The clown's collar has two layers, and this is the lower one. It should stand out stiffly over the shoulders and hide the joint between sleeves and body.

Its neck edge lies on the suit's collar line: half width 72 mm, 70 to the rear, 56 to the front, sloping down toward the front by 13 mm in 100. The middle of that line is the datum. Only the front half of the edge is sewn to the suit, from side to side. The suit opens down the back to let the frame in, so behind the neck the collar, a closed ring, stays loose.

The upper layer is sewn on top along the same edge. Its outer edge lies 208 mm out at the sides, 144 behind and 115 in front, and hangs 46, 118 and 112 mm below the datum. At least 20 mm of the lower layer should show beneath it all round. The sleeve heads are 160 mm out, with their tops about 55 mm below the datum.

It turns with the body, carries nothing, and gets folded into a carton once. One per figure, 8,000 a year.

Flat cloth would droop, so the stiffness has to come from folds. The layer is 0.5 mm polyester, which takes a lasting crease from heat, and is pleated on a ribbed pad.

It has 24 box pleats. They are 1.5 mm deep at the neck, where the seam should lie flat, and 11 mm at the outer edge. Between the edges the cloth arches by 11 mm, which carries it over the tops of the sleeve heads. The right arm reaches forward, and there the valleys between the pleats end up to 6 mm inside the sleeve as drawn, in two places. The sleeve is loose cloth and gives way.

The outer edge hangs 70 mm below the datum at the sides, 142 behind and 150 in front. So 24 mm shows under the upper layer at the sides and behind, and 38 in front. It lies 202 mm out at the sides, 134 behind and 111 in front, a little inside the upper layer, so that the two nest.

The part in CadQuery (millimetres):

```python
"""Ruff lower."""

import math
import cadquery as cq

CLOTH = 0.5  # polyester; its stripes are printed
RUFF_TILT = 0.13
RUFF_PLEATS = 24
RUFF_NECK = (72, 70, 56)
RUFF_LOWER = ((202, 134, 111), (70, 142, 150))
RUFF_PLEAT, RUFF_CROWN = (1.5, 11), 11  # depth of a pleat at the neck and at the edge; how far the cloth arches


def pleat_lines(inner, outer, drop, pleats, depth, crown, tilt=0.0):
    """The creases of a pleated ring about z, each as three points from its inner to its outer edge."""
    lines = []
    for k in range(pleats):
        for share, raised in ((0, 0), (0.2, 1), (0.72, 1), (0.92, 0)):  # a box pleat
            turn = 2 * math.pi * (k + share + 0.04) / pleats - math.pi / 2
            c, s = math.cos(turn), math.sin(turn)
            j = 2 if s > 0 else 1
            near = cq.Vector(inner[0] * c, inner[j] * s, raised * depth[0] - tilt * inner[j] * s)
            far = cq.Vector(outer[0] * c, outer[j] * s, -drop[j] - (drop[0] - drop[j]) * abs(c) ** 3)
            run = (far - near).normalized()
            far = far + (cq.Vector(0, 0, 1) - run * run.z).normalized() * (raised * depth[1])
            lines.append((near, (near + far) * 0.5 + cq.Vector(0, 0, crown), far))
    return lines


def pleated(lines):
    """Cloth that lies on those creases and closes on itself."""
    outer = []
    for before, line, after in zip(lines[-1:] + lines, lines, lines[1:] + lines[:1]):
        arc = cq.Edge.makeThreePointArc(*line)
        across = [(b - p).normalized() + (p - a).normalized() for a, p, b in zip(before, line, after)]
        outer.append([p + arc.tangentAt(k / 2).cross(across[k]).normalized() * CLOTH for k, p in enumerate(line)])
    rows = [[cq.Edge.makeThreePointArc(*line) for line in side] for side in (lines, outer)]
    rows += [[cq.Edge.makeLine(a[k], b[k]) for a, b in zip(lines, outer)] for k in (0, 2)]
    faces = [cq.Face.makeRuledSurface(a, b) for row in rows for a, b in zip(row, row[1:] + row[:1])]
    return cq.Solid.makeSolid(cq.Shell.makeShell(faces)).fix()


def ruff_lines(layer):
    return pleat_lines(RUFF_NECK, *layer, RUFF_PLEATS, RUFF_PLEAT, RUFF_CROWN, RUFF_TILT)


result = cq.Workplane(obj=pleated(ruff_lines(RUFF_LOWER)))
```
